Top half of the case round a glider's flight controller. Zero is the middle of the joint, which is also the circuit board's top face. The lower half is 46 x 30 mm outside with 3 mm corners and 1.2 mm walls; the board is 42.6 x 26.6 mm.

Two 2.2 mm tapping screws with 4.2 mm heads come from above at (-17.8, -9.8) and (17.8, 9.8). They must clamp the board as well.

Plugs go in from above with the case shut:
- five servo plugs side by side along y, 2.54 mm apart, centred at (14.5, -3.5). Each is 7.8 mm long in x, with a 1 mm rib at its low-x end. None may go in reversed. They are 14 mm tall and seat 2.5 mm above the board, on pins that reach 8.5 mm above it.
- small sockets, 2.9 mm wide and 4.25 mm high, all at y 9: x 10.7 and -16.3 (6 mm long), 3.7 and -2.3 (4 mm), -8.8 (5 mm).

An antenna wire leaves at the +x end, y -11.5. Stay under 6 mm high. 30,000 a year.

Fitting five look-alike plugs is where an assembler goes wrong, so the lid should at least keep them from going in reversed. The servo window is 8.4 x 13.3 mm, with five notches along one edge, each 1.3 mm wide. A plug's rib enters its notch; turned round, it hits the rim, but too late. The pins stand 4.5 mm above the roof, so a reversed plug is already 4.5 mm onto them, against 6 mm when seated, and can make contact: as drawn, the lid misses this need. No lid under 6 mm can meet it: even a rim at 6 mm would stop a reversed plug 2.5 mm onto the pins. Nor do shorter pins help: ending below 6 mm, they would hold a seated plug by less than 3.5 mm. A collar 1.2 mm thick round the window and its notches, 9 mm above the joint, would stop the rib 0.5 mm short of the pins, but it breaks the height limit. The two needs clash, so the lead engineer must choose before the mould is made: 9 mm at the collar, or plugs that can make contact reversed. The collar is the better choice, since the seated plugs themselves reach 16.5 mm there.

ABS, injection moulded, gives these small openings in one shot. The shell is 1.2 mm thick and 4 mm high, so the small sockets stand 0.25 mm proud and their plugs can be gripped. Their windows leave 0.3 mm all round, and 1.4 mm bars remain between them.

Two bosses reach down from the roof to the joint. When the screws pull the halves together, the bosses press on the board and no further fixing is needed. Their holes are 2.4 to 2.5 mm wide, so the screws bite only in the lower half.

A notch of 1.8 mm in the end wall lets the antenna wire out without pinching. Inside edges have a 0.6 mm radius and outside ones 1.8 mm, which keeps the wall even round the corner.

The part in CadQuery (millimetres):

```python
"""Controller lid. z = 0 is its rim."""

import cadquery as cq

DRAFT = 1
TAPPING_D = 2.2
BOSS_D = 4.4
CASE = (46, 30, 11.2)
CASE_WALL = 1.2
CASE_SPLIT = 7.2
CASE_CORNER = CASE_WALL / 2  # radius between floor and walls, inside
CASE_SCREWS = [(-17.8, -9.8), (17.8, 9.8)]
HEADER_AT, PITCH, SERVO_PLUG = (14.5, -3.5), 2.54, (7.8, 2.5, 14)  # five servo plugs, three pins at 2.54 mm
PLUG_KEY = 1  # a rib on the plug's signal end, for a notch in the lid
ANTENNA_NOTCH = -11.5
HEADER_ORDER = ["left aileron", "rudder", "throttle", "elevator", "right aileron"]
SOCKETS = {  # JST SH sockets on the boards: x, y, pins, and for one that lies flat the angle of its mouth
    "controller": {"GPS": (10.7, 9, 4), "left light": (3.7, 9, 2), "right light": (-2.3, 9, 2), "battery": (-8.8, 9, 3), "video": (-16.3, 9, 4)},
    "recorder": {"controller": (20.2, 15.5, 4, 90), "transmitter": (12.2, 15.5, 4, 90), "camera": (-20, -3, 5, 180), "lamp": (-20, -10.8, 2, 180)},
    "transmitter": {"input": (20, 8, 4, 90)}, "GPS": {"lead": (7.5, -3.6, 4)}}
SH_SOCKET = (2, 2.9, 4.25)  # JST SH, 1 mm pitch: length beyond its pins, depth, height


def drafted_block(length, width, height, corner, edge):
    """A block on z = 0 with drafted walls, rounded corners and a rounded top edge."""
    profile = cq.Sketch().rect(length, width).vertices().fillet(corner)
    return cq.Workplane("XY").placeSketch(profile).extrude(height, taper=DRAFT).faces(">Z").edges().fillet(edge)


def case_shell(height):
    """Half of the controller's case: its rim lies on z = 0 and its floor over it."""
    outside = drafted_block(CASE[0], CASE[1], height, 3, CASE_CORNER + CASE_WALL)
    inside = drafted_block(CASE[0] - 2 * CASE_WALL, CASE[1] - 2 * CASE_WALL, height - CASE_WALL, 3 - CASE_WALL, CASE_CORNER)
    return outside.cut(inside)


def lid_windows():
    """x, y, length and width of the openings for the plugs."""
    return [(*HEADER_AT, SERVO_PLUG[0] + 0.6, 5 * PITCH + 0.6), *((x, y, pins + SH_SOCKET[0] + 0.6, SH_SOCKET[1] + 0.6) for x, y, pins in SOCKETS["controller"].values())]


height = CASE[2] - CASE_SPLIT
lid = case_shell(height)

boss = cq.Solid.makeCone(BOSS_D / 2, BOSS_D / 2 + 0.1, height - CASE_WALL)
bore = cq.Solid.makeCone(TAPPING_D / 2 + 0.15, TAPPING_D / 2 + 0.1, height)
for x, y in CASE_SCREWS:
    lid = lid.union(cq.Workplane(obj=boss).translate((x, y, 0)))
    lid = lid.cut(cq.Workplane(obj=bore).translate((x, y, 0)))

for x, y, length, width in lid_windows():
    lid = lid.cut(
        cq.Workplane("XY", origin=(x, y, height - CASE_WALL))
        .box(length, width, CASE_WALL, centered=(True, True, False))
        .edges("|Z").fillet(0.3)
    )

# a servo plug seats one way round only; reversed, it stops 4.5 mm onto its pins
key = PLUG_KEY + 0.3
lid = lid.cut(
    cq.Workplane("XY", origin=(HEADER_AT[0] - SERVO_PLUG[0] / 2 - key / 2, HEADER_AT[1], height - CASE_WALL))
    .rarray(1, PITCH, 1, len(HEADER_ORDER))
    .rect(key, key)
    .extrude(CASE_WALL)
)

lid = lid.cut(
    cq.Workplane("XY", origin=(CASE[0] / 2, ANTENNA_NOTCH, 0))
    .box(2 * CASE_WALL + 2, 1.8, 1.8, centered=(True, True, False))
)

result = lid
```
